This container holds the silica gel of a small dryer that heats its gel every few hours to drive the water out. Datum: the centre of its open face; depth counts toward the back.

- Gel: at least 45 g, in beads of 3 to 5 mm. Air must reach it through the back.
- An 80 x 90 mm metal plate closes the open face, heated to at most 120 °C. Two 2.9 mm screws hold it, at (-12, -40) and (12, 40).
- A metal channel hangs from the plate: 12 mm wide, 15 deep, 71 long, upright on the centre line. It holds a spring that must be kept out of the draught. The spring's 1 mm wire tails leave at both ends, 6 to 8 mm deep.
- Mounting: four polycarbonate bosses at (±28, ±41.5), tips 15 mm deep, 2.9 mm screws. Keep the plate's heat from them.
- Room: 93 mm wide, ±48 mm high, back wall at 24 mm.
- 2,000 a year.

At 120 °C beside the plate, polycarbonate or ABS would creep, so the basket is moulded in glass-filled PPS with 1.6 mm walls.

It measures 80 x 76 mm and is 19 deep, which leaves 5 mm for air behind it. Two rooms of about 30 x 73 x 17 mm hold 76 cm³ together, or some 54 g of gel. Each has ten slots in its back, 29 x 2 mm: narrower than the smallest bead, and all formed in the direction of pull.

Between the rooms runs a closed lane, 13 mm wide, for the channel. It has no slots, so the draught misses the spring. A 2 mm notch, 9.5 mm deep, lets the wire tails out at both ends.

The basket doesn't touch its mountings near the hot plate. Four wells, 10 mm square, reach down 15 mm to the bosses, so heat has to travel along their thin walls first. Two 6.5 mm bosses take the plate's screws.

The model, in CadQuery:

```python
"""Basket. Two rooms of silica gel, whose slots of 2 keep beads of 3 to 5, and a shut lane between them for the spring in its channel.
It stands on four deep wells, which keep the plate's heat from the mounting bosses"""

from math import radians, tan
import cadquery as cq

DRAFT = 0.6
DRYER_DRAFT = 1
BASKET = (80, 76)
BASKET_DEEP = 19
BASKET_T = 1.6
LID = (80, 90)
SHIELD = (12, 15)
TAIL_SLOT = (2, 9.5)
WELL = 10
WELL_DEEP = 15
GEL_W = (BASKET[0] - SHIELD[0] - 1) / 2 - 2 * BASKET_T
GEL_ROOMS = [(s * (BASKET[0] / 2 - BASKET_T - GEL_W / 2), 0) for s in (-1, 1)]
BASKET_SCREWS = [(x, y) for x in (-28, 28) for y in (-41.5, 41.5)]
LID_SCREWS = [(-12, -40), (12, 40)]
HARD_PILOT = 2.5
SMALL_CLEAR = 3.2
SMALL_BOSS = 6.5


def peg(d, tip, draft=0):
    points = [(0, 0), (d / 2, 0), (d / 2 - tip * tan(radians(draft)), tip), (0, tip)]
    return cq.Workplane("XZ").polyline(points).close().revolve(360, (0, 0), (0, 1))


def tub(w, h, floor, r):
    """A drafted block from its rim to its floor, rounded everywhere but at the rim."""
    return cq.Workplane("XY").rect(w, h).extrude(floor, taper=DRYER_DRAFT).edges("not <Z").fillet(r)


def basket_room(width):
    return tub(width, BASKET[1] - 2 * BASKET_T, BASKET_DEEP - BASKET_T, 1)


def placed(body, points):
    return cq.Workplane("XY").pushPoints(points).eachpoint(body)


well_room = tub(WELL - 2 * BASKET_T, WELL - 2 * BASKET_T, WELL_DEEP - BASKET_T, 0.4)

part = (
    tub(*BASKET, BASKET_DEEP, 1 + BASKET_T)
    .union(placed(tub(WELL, WELL, WELL_DEEP, 1.5), BASKET_SCREWS))
    .cut(placed(well_room, BASKET_SCREWS))
    .cut(cq.Workplane("XY").pushPoints(BASKET_SCREWS).circle(SMALL_CLEAR / 2).extrude(BASKET_DEEP))
    .union(placed(peg(SMALL_BOSS, 10, DRAFT), LID_SCREWS))
    .cut(placed(peg(HARD_PILOT, 8.5, DRAFT), LID_SCREWS))
    .cut(basket_room(SHIELD[0] + 1))
    .cut(tub(TAIL_SLOT[0], LID[1], TAIL_SLOT[1], 0.5))
    .cut(placed(basket_room(GEL_W), GEL_ROOMS))
)
for x, y in GEL_ROOMS:
    part = part.cut(
        cq.Workplane("XY", origin=(x, y, 0)).rarray(5, 33, 5, 2).slot2D(29, 2, 90).extrude(BASKET_DEEP)
    )

result = part
```
